Two of these go into every robot wrist, so 2,000 a year. Each sits on the end of a short shaft and drives a large spur wheel beside it.

The shaft is 12 mm across. Count from the face of its 17 mm collar: the shaft ends at 16 mm, and a key 4 mm wide and 4 mm high, sunk 2.5 mm, lies from 3 to 13 mm. The wheel has 71 teeth of module 2, from 6 to 16 mm, and its axis is 108 mm away. The housing leaves a round pocket 84 mm across for the teeth, with 3 mm free beyond the shaft's end.

Torque peaks at 9 N m and reverses constantly, at up to 4,300 rpm, in oil. Any looseness on the shaft shows up at the robot's tool.

With 71 teeth on the wheel and 108 mm between the axes, the pinion needs 37 teeth of module 2. It is 78 mm over the tips and clears the pocket by 3 mm.

The tooth force is 9 / 0.037 = 243 N at peak. On a 10 mm face, as wide as the wheel's, that bends the roots with only about 30 MPa. Surface life at 4,300 rpm decides the steel: 16MnCr5, turned, hobbed and case-hardened, with the flanks ground by a gear maker.

A 10 mm bore alone would leave the gear short on its shaft. A hub 26 mm across fills the 6 mm down to the collar, so the bore is 16 mm long and the collar sets the gear level with the wheel.

Against looseness the bore is ground 0.01 mm under the shaft and slides on at 150 °C. The broached keyway secures the torque, with 5.3 mm of hub left over it.

CAD program (CadQuery, mm):

```python
"""Wrist pinion. z = 0 is level with the shaft's end, and the hub meets the collar at z = 16."""

import math
import cadquery as cq


def polar(radius, angle):
    return radius * math.cos(math.radians(angle)), radius * math.sin(math.radians(angle))


LEAD = 0.5  # lead-in chamfer
SHRINK = 0.01
BACKLASH = 0.04  # off each tooth, as finished. A gear maker hobs 0.1 full, and after hardening grinds the spur flanks crowned; the programs cut them to size
KEY = (4, 4, 2.5)  # DIN 6885: width, height, seat depth

# Teeth from z = 0 to width, then the hub
module, teeth, width = 2, 37, 10
bore, hub_d, hub = 12, 26, 6
radius = module * teeth / 2
tip = radius + module
end = width + hub


def flank_angle(r):
    """Half the angle that a 20 degree involute tooth takes at this radius, in degrees."""
    involute, pressure = lambda a: math.tan(a) - a, math.radians(20)
    base = radius * math.cos(pressure)
    at_pitch = (math.pi / 2 - BACKLASH / module) / teeth
    return math.degrees(at_pitch + involute(pressure) - involute(math.acos(min(base / r, 1))))


def tooth_gap():
    """A tooth stands on +x."""
    root = tip - 2.25 * module
    low, high = radius * math.cos(math.radians(20)), tip + 0.1
    radii = (root, low, 0.55 * low + 0.45 * high, high)
    pitch = 360 / teeth
    a = [polar(r, flank_angle(r)) for r in radii]
    b = [polar(r, pitch - flank_angle(r)) for r in radii]
    return (
        cq.Workplane("XY")
        .moveTo(*a[0])
        .lineTo(*a[1])
        .threePointArc(a[2], a[3])
        .threePointArc(polar(high, pitch / 2), b[3])
        .threePointArc(b[2], b[1])
        .lineTo(*b[0])
        .close()
        .extrude(width)
    )


r = (bore - SHRINK) / 2
profile = [
    (r + LEAD, 0),
    (tip - 0.3, 0),
    (tip, 0.3),
    (tip, width - 0.3),
    (tip - 0.3, width),
    (hub_d / 2, width),
    (hub_d / 2, end - LEAD),
    (hub_d / 2 - LEAD, end),
    (r + LEAD, end),
    (r, end - LEAD),
    (r, LEAD),
]
wheel = (
    cq.Workplane("XZ")
    .polyline(profile)
    .close()
    .revolve(360, (0, 0, 0), (0, 1, 0))
    .rotate((0, 0, 0), (0, 0, 1), 200)
)

# Width of the hub's keyway, and its floor from the axis
key_width, key_height, seat = KEY
floor = bore / 2 - seat + key_height + 0.2
wheel = wheel.cut(cq.Workplane("XY").box(floor, key_width, end, centered=(False, True, False)))

gap = tooth_gap().val()
gaps = cq.Workplane("XY").polarArray(0, 0, 360, teeth).eachpoint(lambda at: gap.moved(at))
result = wheel.cut(gaps)
```
